This is the visible cover of a wall-type misting head, taken off forwards for cleaning; 300 a year. Depths run forward from the back plate's rear face, heights from the head's lower edge.

The 1.5 mm back plate is 271.5 × 454.5 mm, with corner radii of 16 below and 28 above. Screws come through it at ±124 mm, heights 40 and 400, into four blocks, each 16 tall and 20 deep, cemented inside the side walls with outer faces at ±133.5 mm.

Inside, a frame 196 wide, 230 at its lower lips, reaches 187 deep between heights 143 and 294; a tray under it goes down to 125.

The mist outlet, 136 × 36 mm with 12 mm corners, sits at depth 163, height 421, facing forward and up, 43° from vertical. A 212 × 152 mm touch panel is held by 0.5 mm tape on the underside, which slopes up at 37° from depth 38; its centre lies 86 mm up that slope. Lamps and keys need a 120 × 80 mm view, centred 108 mm up it. Air enters at the left, centred at depth 36, height 94, through at least 900 mm².

The shell is 272 × 455 mm at the back and reaches forward to depth 200 mm, which clears the frame. A mould this size is hard to repay at 300 a year, so it is vacuum formed from ABS sheet in one hollow tool. Everything narrows toward the front: the sides by 1.2°, the underside by 37° and the brow by 43°. It therefore leaves the tool without undercuts.

Formed sheet varies about its mean of 3 mm, so the fits do not rely on its inner face. The rim is routed flat and closes on the back plate. Lands for the four blocks are routed to ±133.5 mm, which leaves at least 2 mm of wall.

The panel's tape lies in a routed 0.5 mm rebate, over a 120 × 80 mm window. The tape fills the rebate's depth, so the panel's back comes level with the skin and no edge holds it sideways: it is centred by eye in the rebate's outline, which shows 0.3 mm all round, before the tape grips. The brow's opening is 0.3 mm larger than the outlet all round.

At the left, 18 drilled holes of 10 mm give 1,414 mm² for the air and keep fingers out better than one window. Corners and front edges are rounded, so the sheet draws evenly.

CAD program (build123d, mm):

```python
"""Head shell. Its rim is routed flat and closes on the back plate's face.

x runs across from the middle, y up from the head's lower edge and z forward from the back plate's rear face.
"""

from functools import cache
from math import cos, radians, tan
from build123d import *

THICK = 1.5
HEAD_W = 272
HEAD_H = 455
HEAD_D = 200
SHELL_T, SHELL_DRAFT = 3, 1.2  # the mean wall: formed, it is thicker at the rim and thinner at the front, so fits lie on the outer face or are routed
CHIN_AT, CHIN_ANGLE, CHIN_BLEND = 38, 37, 6
BROW_AT, BROW_ANGLE, BROW_BLEND = 130, 43, 10
FACE_BLEND, FACE_INSET = 16, (16, 26, 18)  # the front's edge: its depth, and its width at side, chin and brow
LOW_R, HIGH_R = (16, 23), (28, 50)  # corner radii at the back and at the front
PANEL_W, PANEL_L, PANEL_UP, PANEL_R = 212, 152, 86, (5, 28)
REBATE = 0.5
PANEL_GAP = 0.3
WINDOW, WINDOW_R = (120, 80), 8
OUTLET_AT, OUTLET, OUTLET_R = 163, (136, 36), 12
OUTLET_GAP = 0.3
INTAKE_D, INTAKE_AT, INTAKE_GRID = 10, (36, 94), (13, 13, 3, 6)
BLOCK = (28, 16, 20)
BLOCK_Y = (40, 400)
BLOCK_SEAT_X = 133.5
BLOCK_SEAT_R = 5
CONTROL_UP = 108
CHIN = Location((0, CHIN_AT * tan(radians(SHELL_DRAFT)), CHIN_AT), (90 - CHIN_ANGLE, 0, 0))
BROW_TOP = HEAD_H - BROW_AT * tan(radians(SHELL_DRAFT))
BROW = Location((0, BROW_TOP - (OUTLET_AT - BROW_AT) * tan(radians(BROW_ANGLE)), OUTLET_AT), (BROW_ANGLE - 90, 0, 0))
SIDE = Location((-HEAD_W / 2, 0, 0), (0, SHELL_DRAFT - 90, 0))


def rounded(width, height, radius, plane=Plane.XY, grow=0):
    """A rounded rectangle, larger all round by grow."""
    with BuildSketch(plane) as outline:
        RectangleRounded(width + 2 * grow, height + 2 * grow, radius + grow)
    return outline.sketch


def head_row(depth, wall):
    """Depth, half width, bottom, top and the two corner radii of the head's outline, wall inside the skin."""
    draft, chin, brow = (radians(a) for a in (SHELL_DRAFT, CHIN_ANGLE, BROW_ANGLE))
    side = depth * tan(draft) + wall / cos(draft)
    low = max(side, CHIN_AT * tan(draft) + (depth - CHIN_AT) * tan(chin) + wall / cos(chin))
    high = min(HEAD_H - side, BROW_TOP - (depth - BROW_AT) * tan(brow) - wall / cos(brow))
    radii = [back + (front - back) * max(depth - start, 0) / (HEAD_D - start) - wall for (back, front), start in ((LOW_R, CHIN_AT), (HIGH_R, BROW_AT))]
    return depth, HEAD_W / 2 - side, low, high, *radii


def head_outline(depth, half, low, high, low_r, high_r):
    with BuildSketch(Plane.XY.offset(depth)) as outline:
        with Locations((0, (low + high) / 2)):
            Rectangle(2 * half, high - low)
        fillet(outline.vertices().group_by(Axis.Y)[0], low_r)
        fillet(outline.vertices().group_by(Axis.Y)[-1], high_r)
    return outline.sketch


def blend(first, corner, last):
    """Rows on a curve that rounds the corner between two straight runs."""
    return [[(1 - t) ** 2 * a + 2 * t * (1 - t) * b + t * t * c for a, b, c in zip(first, corner, last)] for t in (0, 0.25, 0.5, 0.75, 1)]


@cache
def head_body(wall=0, start=0):
    """The head as a solid: flat runs and the blends at chin, brow and front."""
    blends = []
    for at, angle, reach in ((CHIN_AT, CHIN_ANGLE, CHIN_BLEND), (BROW_AT, BROW_ANGLE, BROW_BLEND)):
        shift = wall * (1 / cos(radians(angle)) - 1) / (tan(radians(angle)) - tan(radians(SHELL_DRAFT)))
        blends.append(blend(*(head_row(at - shift + k * (reach - shift), wall) for k in (-1, 0, 1))))
    depth, half, low, high, low_r, high_r = corner = head_row(HEAD_D - wall, wall)
    side, chin, brow = FACE_INSET[0] - wall, FACE_INSET[1] - wall / 2, FACE_INSET[2] - wall / 2
    blends.append(blend(head_row(HEAD_D - FACE_BLEND, wall), corner, (depth, half - side, low + chin, high - brow, low_r - side, high_r - side)))
    with BuildPart() as body:
        last = head_row(start, wall)
        for rows in blends:
            loft([head_outline(*last), head_outline(*rows[0])], ruled=True)
            loft([head_outline(*row) for row in rows])
            last = rows[-1]
    return body.part


def panel_outline(grow=0, plane=Plane.XY):
    with BuildSketch(plane) as outline:
        Rectangle(PANEL_W + 2 * grow, PANEL_L + 2 * grow)
        fillet(outline.vertices().group_by(Axis.Y)[0], max(PANEL_R[0] + grow, 2))
        fillet(outline.vertices().group_by(Axis.Y)[-1], PANEL_R[1] + grow)
    return outline.sketch


def block_seats(plane=Plane.XY):
    """Lands for the blocks, routed into the side walls from the rim."""
    with BuildSketch(plane) as seats:
        with Locations(*[(0, y) for y in BLOCK_Y]):
            RectangleRounded(2 * BLOCK_SEAT_X, BLOCK[1] + 2 * BLOCK_SEAT_R + 1, BLOCK_SEAT_R)
    return seats.sketch


with BuildPart() as shell:
    add(head_body(0, THICK))
    add(head_body(SHELL_T, -1), mode=Mode.SUBTRACT)
    extrude(block_seats(), THICK + BLOCK[2] + 1, mode=Mode.SUBTRACT)
    extrude(panel_outline(PANEL_GAP, Plane(CHIN * Pos(0, PANEL_UP, -REBATE))), 2 * REBATE, mode=Mode.SUBTRACT)
    extrude(rounded(*WINDOW, WINDOW_R, Plane(CHIN * Pos(0, CONTROL_UP))), 2 * SHELL_T, both=True, mode=Mode.SUBTRACT)
    extrude(rounded(*OUTLET, OUTLET_R, Plane(BROW), OUTLET_GAP), 2 * SHELL_T, both=True, mode=Mode.SUBTRACT)
    with BuildSketch(Plane(SIDE)):
        with Locations(INTAKE_AT), GridLocations(*INTAKE_GRID):
            Circle(INTAKE_D / 2)
    extrude(amount=2 * SHELL_T, both=True, mode=Mode.SUBTRACT)

result = shell.part
```
